Each front corner of a robot vacuum has a spinning side brush, and this part holds its three bristle tufts. Heights are from the floor. The gearmotor's output is a hexagon, 5 mm across flats, from 27.5 down to 19.5 mm. Below it is a 3.4 mm split neck whose barbs, 4.4 mm across, spring out under z = 17. The drive passes down through an 11 mm hole in the robot's floor, whose underside there is at 20.5 mm. Nothing rigid may hang below 13 mm, as the robot drives over its dock's tracks. The tufts have soft roots 3.6 mm across and 19 mm long. They must leave at 120 degree spacing, sloping down at 28 degrees from a point 5.5 mm off the axis at z = 16.4. The brush turns at 160 rpm with up to 0.1 N m, among hair and grit. Owners pull it off by hand to clean it. 40,000 a year.

The hub has to fit 7.5 mm of height under the robot's floor, pass torque and come off by hand. PA6 is tough enough for knocks against furniture legs and for repeated snapping.

A 9 mm neck goes up through the floor with 1 mm of clearance all round. It holds a hexagonal socket, at its mouth 0.28 mm wider than the drive, which takes the torque over 8 mm of length. Below it a 2 mm web with a 3.6 mm hole lets the motor's split head snap through, so no screw is needed.

The 26 mm skirt starts at z = 13 and slopes up to the neck, ending 0.3 mm under the robot's floor. Underneath it is hollow, but for three blocks with grooves for the tufts. The grooves open downward, so the mould needs no slides, and the tufts are laid in from below and glued.

The model, in build123d:

```python
"""Brush hub."""

import math
from build123d import *

DRAFT = 0.6
PLAY = 0.3
LUG = 2.0
SCOOP_Z = 20.5
BRUSH_DROOP = 28.0
BRUSH_Z, BRUSH_R, BRUSH_TOP_Z = 13.0, 13.0, 27.5  # the rigid hub passes over the dock's tracks
TUFT_START = 5.5
TUFT_START_Z = 16.4
TUFT_ROOT_D = 3.6
BRUSH_HEX = 5.0
BRUSH_WEB_Z = 17.0
BRUSH_NECK_D = 3.4


def cos(a):
    return math.cos(math.radians(a))


def tan(a):
    return math.tan(math.radians(a))


def outline(corners, z=0.0, inset=0.0):
    """A wire round anticlockwise corners (x, y, radius), moved inward by inset."""
    points, rounds = [Vector(c[0], c[1], z) for c in corners], []
    for k, corner in enumerate(corners):
        a, b = (points[k] - points[k - 1]).normalized(), (points[(k + 1) % len(points)] - points[k]).normalized()
        turn = math.atan2(a.cross(b).Z, a.dot(b))
        tip = points[k] + Vector(-a.Y - b.Y, a.X + b.X) * (inset / (1 + a.dot(b)))
        r = max(corner[2] - math.copysign(1, turn) * inset, 0.3) if corner[2:] and corner[2] else 0
        run = r * math.tan(abs(turn) / 2)
        rounds.append((tip - a * run, tip + (b - a).normalized() * (r / math.cos(turn / 2) - r), tip + b * run))
    edges = []
    for (start, middle, end), following in zip(rounds, rounds[1:] + rounds[:1]):
        if (end - start).length > 1e-6:
            edges.append(Edge.make_three_point_arc(start, middle, end))
        if (following[0] - end).length > 1e-6:
            edges.append(Edge.make_line(end, following[0]))
    return Wire(edges)


def rect(x0, x1, y0, y1, r=0.0):
    (x0, x1), (y0, y1) = sorted((x0, x1)), sorted((y0, y1))
    return [(x0, y0, r), (x1, y0, r), (x1, y1, r), (x0, y1, r)]


def prism(corners, z0, z1, inset=0.0, draft=DRAFT):
    """A block on the corners at z0 that narrows toward z1; with a negative draft it widens."""
    if not draft:
        return Solid.extrude(Face(outline(corners, z0, inset)), (0, 0, z1 - z0))
    return Solid.make_loft([outline(corners, z0, inset), outline(corners, z1, inset + abs(z1 - z0) * tan(draft))], ruled=True)


def slab(corners, z0, z1, inset=0.0):
    return prism(corners, z0, z1, inset, 0)


def section(points):
    """A face of (radius, z) points, to be revolved about z."""
    return Face(Wire.make_polygon([(r, 0, z) for r, z in points]))


def turned(points, x=0.0, y=0.0, start=0.0, sweep=360.0):
    return Pos(x, y) * Rot(0, 0, start) * Solid.revolve(section(points), sweep, Axis.Z)


def pin(x, y, d, z0, z1, draft=DRAFT):
    """Round, d across at z0, narrowing toward z1."""
    return turned([(0, z0), (d / 2, z0), (d / 2 - abs(z1 - z0) * tan(draft), z1), (0, z1)], x, y)


def rod(x, y, d, z0, z1):
    return pin(x, y, d, z0, z1, 0)


def cut(*tools):
    add(list(tools), mode=Mode.SUBTRACT)


def tuft_grooves():
    r = TUFT_ROOT_D / 2 + 0.03
    roof = lambda x: (x, TUFT_START_Z + r / cos(BRUSH_DROOP) - (x - TUFT_START) * tan(BRUSH_DROOP))
    start, end = TUFT_START - 1, BRUSH_R + 1
    return [Rot(0, 0, 120 * k) * (Plane.XZ * slab([(start, 0), (end, 0), roof(end), roof(start)], -r, r)) for k in range(3)]


neck, rim, crown = 4.5, BRUSH_Z + 2.8, SCOOP_Z - PLAY
with BuildPart() as hub:
    # A conical skirt on the neck, with three sockets under it
    revolve(section([(0, BRUSH_Z), (BRUSH_R - 0.6, BRUSH_Z), (BRUSH_R, BRUSH_Z + 0.6), (BRUSH_R - 0.05, rim), (neck + 0.1, crown), (neck, BRUSH_TOP_Z), (0, BRUSH_TOP_Z)]), Axis.Z)
    hollow = turned([(neck, BRUSH_Z - 1), (BRUSH_R - 1.6, BRUSH_Z - 1), (BRUSH_R - 1.7, rim - 1), (neck + 0.1, crown - 1.9)])
    cut(hollow - [Rot(0, 0, 120 * k) * prism(rect(0, BRUSH_R, -3.1, 3.1), BRUSH_Z - 2, crown, draft=-DRAFT) for k in range(3)])
    # Grooves for the tufts, the socket for the gearmotor's hexagon, and the web that its split head snaps through
    cut(*tuft_grooves(), pin(0, 0, 5.6, 0, BRUSH_WEB_Z), rod(0, 0, BRUSH_NECK_D + 0.2, 0, BRUSH_TOP_Z))
    with BuildSketch(Plane.XY.offset(BRUSH_TOP_Z)):
        RegularPolygon(BRUSH_HEX / 2 + 0.14, 6, major_radius=False)
    extrude(amount=BRUSH_WEB_Z + LUG - BRUSH_TOP_Z, taper=DRAFT, mode=Mode.SUBTRACT)

result = hub.part
```
